One corner of our transport robot needs a cap that pulls off by hand. It hides a service socket but leaves the power button usable. The origin is where the two wall lines meet; x points out along the diagonal, and heights are from the floor.

- Fixing: a 12 mm thick ear of the chassis plate, underside at 152, 17 mm wide, reaching x = 30, with a 6 mm hole at x = 12.
- Panel: face at x = -24. The button is at height 196, 12 mm to the left as seen from outside (y = -12); its 14 mm tip ends at x = -6. The socket is beside it, 14 mm to the right of the diagonal (y = 14).
- Skirts: they meet the corner from both sides, tops at 180, faces 46 mm outside the wall lines.
- The top cover's rim is at 213.
- Light band: it runs above the skirts on both sides, and its ends stand 31.1 mm to either side of the diagonal. The cap has to fit between them.

Feet will knock it. Dry hall, 400 a year.

Pulling off along the diagonal suggests a cap that slides onto the ear. Jaws, a latch and a hood in one piece would need a mould with slides, so at 400 a year I print it in PA12.

The outside is a 46 mm radius with a 2.5 mm wall, to continue the skirts. Its shelf lies 0.5 mm above them. The cap is 61 mm wide, which leaves 31.1 - 30.5 = 0.6 mm to the light band on each side. A hood rises to 210.5, under the cover's rim, and is open toward the panel. A 20 mm hole leaves the button 3 mm behind the hood's face, reachable but guarded.

Two slotted cheeks grip the ear over and under with 0.3 mm of play and take the knocks. Their mouths flare by 3 mm to find it. A separate tongue, 8 x 3.5 mm, only latches: its 45° pip enters the ear's hole by 1.2 mm. Over 31.5 mm that bends it to 3 x 3.5 x 1.2 / (2 x 31.5²) = 0.6% strain. Fingers pull at the open lower rim.

CAD program (CadQuery, mm):

```python
"""Button cover."""

import cadquery as cq

RIM_Z = 213
SKIRT_OUT = 46
SKIRT_TOP = 180
ARCH_Z = 142
CORNER_W, CORNER_WALL, CORNER_BACK, CORNER_HOOD_H = 61, 2.5, 20, 30
CATCH_AT, CATCH_HOLE, CATCH_H, TONGUE_W, TONGUE_T, EAR_PLAY = 12, 6, 1.2, 8, 3.5, 0.3  # the corner cover's detent
JAW_BACK, JAW_Y, JAW_T, JAW_LEAD = 18, 6.8, 3, (6, 3)  # its jaws over and under the plate, and their lead-in
PLATE_EAR = (60, 17)
PLATE_Z = 152
PLATE_T = 12
PLATE_TOP = PLATE_Z + PLATE_T
PANEL_Z = 196
PANEL_ROUND = -12
SIDES = (-1, 1)
ON_BASE = (True, True, False)


def block(size, *places):
    """Boxes that stand on the given points."""
    return cq.Workplane("XY").pushPoints(places).box(*size, centered=ON_BASE)


def make_charging_cover():
    """Slides along -x onto the plate's ear. Two slotted cheeks with long, flared jaws guide it and take knocks; the tongue between them only latches.
    Fingers hook behind its open lower rim, at the ear's height, to pull it off."""
    w, shelf = CORNER_WALL, SKIRT_TOP + 0.5
    skirt = cq.Workplane("XY", origin=(0, 0, ARCH_Z))
    hood = cq.Workplane("XY", origin=(-CORNER_BACK, 0, shelf))
    cover = (
        skirt.circle(SKIRT_OUT).extrude(shelf + w - ARCH_Z)
        .faces(">Z").edges().fillet(4)
        .cut(skirt.circle(SKIRT_OUT - w).extrude(shelf - ARCH_Z))
        .union(hood.rect(2 * CORNER_BACK - 6, CORNER_W).extrude(CORNER_HOOD_H).edges("|Z").fillet(12))
        .cut(
            hood.rect(2 * (CORNER_BACK - w) - 6, CORNER_W - 2 * w).extrude(CORNER_HOOD_H - w)
            .edges("|Z").fillet(12 - w)
        )
        .intersect(block((2 * SKIRT_OUT, CORNER_W, RIM_Z), (SKIRT_OUT - CORNER_BACK, 0, 0)))
        .union(block((30, 6, shelf - ARCH_Z), *[(29, s * (PLATE_EAR[1] / 2 - 0.2), ARCH_Z) for s in SIDES]))
        .union(block((JAW_BACK + 16, JAW_T, shelf - ARCH_Z), *[(8 - JAW_BACK / 2, s * JAW_Y, ARCH_Z) for s in SIDES]))
    )
    low, (lead, flare), end = PLATE_Z - EAR_PLAY, JAW_LEAD, PLATE_EAR[0] / 2 + EAR_PLAY / 2
    slot = (
        cq.Workplane("XZ")
        .polyline([(-JAW_BACK, low - flare), (lead - JAW_BACK, low), (end, low), (end, PLATE_TOP),
                   (lead - JAW_BACK, PLATE_TOP), (-JAW_BACK, PLATE_TOP + flare)])
        .close()
        .extrude(PLATE_EAR[1] / 2 + EAR_PLAY, both=True)
    )
    drop, pip = 3 * EAR_PLAY, (CATCH_HOLE - EAR_PLAY) / 2
    tongue = block((38, TONGUE_W, TONGUE_T), (25, 0, PLATE_Z - drop - TONGUE_T))
    # 45 degrees from its very foot, so that it rides in and out
    catch = cq.Solid.makeCone(pip + drop, pip - CATCH_H, drop + CATCH_H, pnt=cq.Vector(CATCH_AT, 0, PLATE_Z - drop))
    return cover.cut(slot).union(tongue).union(cq.Workplane(obj=catch))


button_hole = cq.Workplane("YZ").moveTo(PANEL_ROUND, PANEL_Z).circle(20 / 2).extrude(2 * SKIRT_OUT, both=True)

result = make_charging_cover().cut(button_hole)
```
